This piece joins a removable sensing fingertip to a gripper's jaw. Datum: the line of two M3 cross screws, z = 0, z up; x points outward, y across the jaw.

- Cross screws run along y at x = −7.5 and 6.5
- The jaw has a slot 4.2 mm wide inside x = −4 and 10 mm wide outside it. Seats at z = −3 lie between x = −7.5 and −4, and on a 1.8 mm ledge along one side of the wide slot to x = 8.5. They must set the finger's tilt
- Jaw's top at z = 3.5
- Fingertip's foot at z = 10.5, x = −11.5 to 5.5: M2 threads at x = −1.8, y = ±4.8, and 3 mm locating holes, 1.8 deep, at x = −6.5, y = ±4.5
- A plug, 5.2 × 2.1 mm, enters the foot from below at x = −0.9 and hangs 6.5 mm down; its lead bends away toward y
- Load: 40 N outward at z = 39
- 600 a year

A 40 N push at 39 mm gives 1.6 N·m, which the two cross screws, 14 mm apart, turn into about 112 N up one leg and down the other. 6061 is enough. Across the plug's slot and the two clamping screws' holes, the 2.5 mm top plate sees about 95 MPa from that leg force, even without help from the fingertip bolted to it.

The stem is milled as an arch on two legs, with 8.3 mm between them at the screws, where the lead passes. Higher up they stand closer, and the plug's 6.4 mm slot is cut on into the outer leg. The legs are 4.14 and 9.94 mm wide, 0.06 mm less than their slots. They end 3 mm below the screws and stand on the jaw's seats, so the tilt is set before the screws are tightened in their 3.1 mm holes.

The outer leg leans inward as it rises, from its screw to the back edge of the fingertip. Two 2.94 mm pegs on top fix the fingertip's position and angle, and two M2 screws only clamp it.

CAD program (CadQuery, mm):

```python
"""Stem."""

import cadquery as cq

LEAD_IN = 0.3
CLEAR = {1.6: 1.8, 2: 2.4, 2.5: 2.9, 3: 3.4}
JAW_X, JAW_W = (-10.5, 11.5), 21
CLEVIS_H = 18
WIDE_SLOT_W = 10
NARROW_SLOT_W = 4.2
CROSS_XS = (-7.5, 6.5)
CABLE_X = -0.9
STEM_PLATE_Z, STEM_H, STEM_W, STEM_NOSE_W, STEM_NOSE_L = 8, 10.5, 14, 10, 3
LEG_DROP, LEG_PLAY, LEG_R = 3, 0.06, 1
INNER_LEG_X, OUTER_LEG_X, OUTER_LEG_KNEE, OUTER_LEG_ROOT, STEM_BACK = -4.5, (3.8, 9), 1, 1, 5.2
ARCH_R = 1.6
STEM_SCREW_X = -1.8
STEM_SCREW_Y = 4.8
STEM_HOLE_D = 3.1
PEG_X, PEG_Y, PEG_D, PEG_H, PEG_PLAY = -6.5, 4.5, 3, 1.5, 0.06
PLUG_SLOT = (6.4, 2.7)

C = LEAD_IN
STEM_SCREW_AT, PEG_AT = [(STEM_SCREW_X, side * STEM_SCREW_Y) for side in (-1, 1)], [(PEG_X, side * PEG_Y) for side in (-1, 1)]
LEG_WS = (NARROW_SLOT_W - LEG_PLAY, WIDE_SLOT_W - LEG_PLAY)

stem = (
    cq.Workplane("XZ", origin=(0, STEM_W / 2, 0))
    .polyline([
        (JAW_X[0], -LEG_DROP), (INNER_LEG_X, -LEG_DROP), (INNER_LEG_X, STEM_PLATE_Z), (OUTER_LEG_ROOT, STEM_PLATE_Z), (OUTER_LEG_X[0], OUTER_LEG_KNEE),
        (OUTER_LEG_X[0], -LEG_DROP), (OUTER_LEG_X[1], -LEG_DROP), (OUTER_LEG_X[1], OUTER_LEG_KNEE), (STEM_BACK, STEM_H), (JAW_X[0], STEM_H),
    ])
    .close()
    .extrude(STEM_W)
)
stem = stem.edges("|Y and <Z").edges("not <X").fillet(LEG_R)
stem = (
    stem.edges("|Y")
    .edges(cq.selectors.BoxSelector((INNER_LEG_X - 1, -1, STEM_PLATE_Z - 1), (OUTER_LEG_ROOT + 1, 1, STEM_PLATE_Z + 1)))
    .fillet(ARCH_R)
)

for width, x in zip(LEG_WS, (STEM_SCREW_X - JAW_W, STEM_SCREW_X)):  # each leg is thinned to its slot
    stem = stem.cut(
        cq.Workplane("XY", origin=(0, 0, STEM_PLATE_Z - CLEVIS_H))
        .pushPoints([(x, side * (width + STEM_W) / 2) for side in (-1, 1)])
        .box(JAW_W, STEM_W, CLEVIS_H, centered=(False, True, False))
    )

# front corners
corners = (
    cq.Workplane("XY", origin=(0, 0, STEM_PLATE_Z))
    .polyline([(JAW_X[0], STEM_NOSE_W / 2), (JAW_X[0] + STEM_NOSE_L, STEM_W / 2), (JAW_X[0], STEM_W / 2)])
    .close()
    .extrude(STEM_H)
    .mirror("XZ", union=True)
)
stem = stem.cut(corners)

top = cq.Workplane("XY", origin=(0, 0, STEM_H))
front = cq.Workplane("XZ", origin=(0, -STEM_W / 2, 0))

# two pegs locate and clock the fingertip
stem = stem.copyWorkplane(top).pushPoints(PEG_AT).circle((PEG_D - PEG_PLAY) / 2).extrude(PEG_H)
stem = stem.faces(">Z").edges().chamfer(C)

# for the lead's plug
stem = stem.copyWorkplane(top).pushPoints([(CABLE_X, 0)]).slot2D(*PLUG_SLOT).cutBlind(-STEM_H)

stem = stem.copyWorkplane(top).pushPoints(STEM_SCREW_AT).hole(CLEAR[2])
stem = stem.copyWorkplane(front).pushPoints([(x, 0) for x in CROSS_XS]).hole(STEM_HOLE_D)

result = stem
```
